At the rear of a warehouse robot, a charging socket and a brake release switch must be held behind openings in the cover. Heights are from the floor, and y is from the robot's middle line.

- Switch: standard 22 mm operator, centre at y = 190, height 125 mm.
- Socket: shell 28 mm, flange 42 mm square and 4 mm thick, four M4 screws on a 45 mm circle at 45°, centre at y = 190, height 205 mm. It goes in from the rear, and nobody can hold nuts behind it.
- Chassis: 4 mm mild steel plates below (top face at 52 mm) and above (underside at 274 mm). Both may be slotted, and the upper one needs a prop here.
- Room: y = 155 to 225, since the battery slides out alongside.
- Load: 150 N on the plug, in or out.
- 300 a year, used indoors.

One upright plate can hold both units and prop the upper chassis plate, so it runs the full 222 mm between the two. It is 64 mm wide, which leaves 3 mm to each limit of the room.

It is laser cut from 5 mm S235 and welded in. A 40 mm tab at each end drops into a slot and places it without a jig. The socket's screws have no nuts, so their four holes are tapped M4, with 5 mm of thread. The switch gets a 22.5 mm hole, and the socket's shell a 29 mm one.

The weakest section is beside the socket, where 35 mm of width is left. A push of 150 N there, with the ends taken as hinged, gives 7.1 N m and about 49 MPa.

The model, in CadQuery:

```python
"""Socket plate. For the charging socket and the brake release."""

import math
import cadquery as cq

GAP = 1
SKIN = 2
SKIRT_Z = 45
BUTTON_HOLE = 22.5
BASE_Z = SKIRT_Z + SKIN + GAP
BASE_T = 4
BELT_Z = 274
WEB_T = 5
FLOOR = BASE_Z + BASE_T
WEB_H, MID_Z = BELT_Z - FLOOR, (BELT_Z + FLOOR) / 2
TAB_L = 40
TAB_H = 3.5
SERVICE_W = 64
SWITCH_Z = 125
SOCKET_D = 28
SOCKET_PITCH_CIRCLE = 45
SOCKET_Z = 205


def ring(diameter, count, start=0):
    return [(diameter / 2 * math.cos(math.radians(start + 360 * k / count)), diameter / 2 * math.sin(math.radians(start + 360 * k / count))) for k in range(count)]


def shifted(points, origin, turn=0):
    c, s = math.cos(math.radians(turn)), math.sin(math.radians(turn))
    return [(origin[0] + c * x - s * y, origin[1] + s * x + c * y) for x, y in points]


def holes(points, diameter):
    return cq.Workplane("XY").pushPoints(points).circle(diameter / 2).extrude(WEB_T)


def tab(y, z):
    """On the upper or lower edge of the plate; y is measured across it from its middle line, and z is the height from the floor."""
    return cq.Workplane("XY").center(y, z).rect(TAB_L, 2 * TAB_H).extrude(WEB_T)


SOCKET_SCREWS = ring(SOCKET_PITCH_CIRCLE, 4, 45)


def service_plate():
    """The sketch's x = 0 is the plate's middle line, at the robot's y = 190, and its y is the height from the floor; the plate props the upper chassis plate."""
    return (
        cq.Workplane("XY")
        .center(0, MID_Z)
        .rect(SERVICE_W, WEB_H)
        .extrude(WEB_T)
        .union(tab(0, FLOOR))
        .union(tab(0, BELT_Z))
    )


result = (
    service_plate()
    .cut(holes([(0, SWITCH_Z)], BUTTON_HOLE))
    .cut(holes([(0, SOCKET_Z)], SOCKET_D + 1))
    .cut(holes(shifted(SOCKET_SCREWS, (0, SOCKET_Z)), 4))
)
```
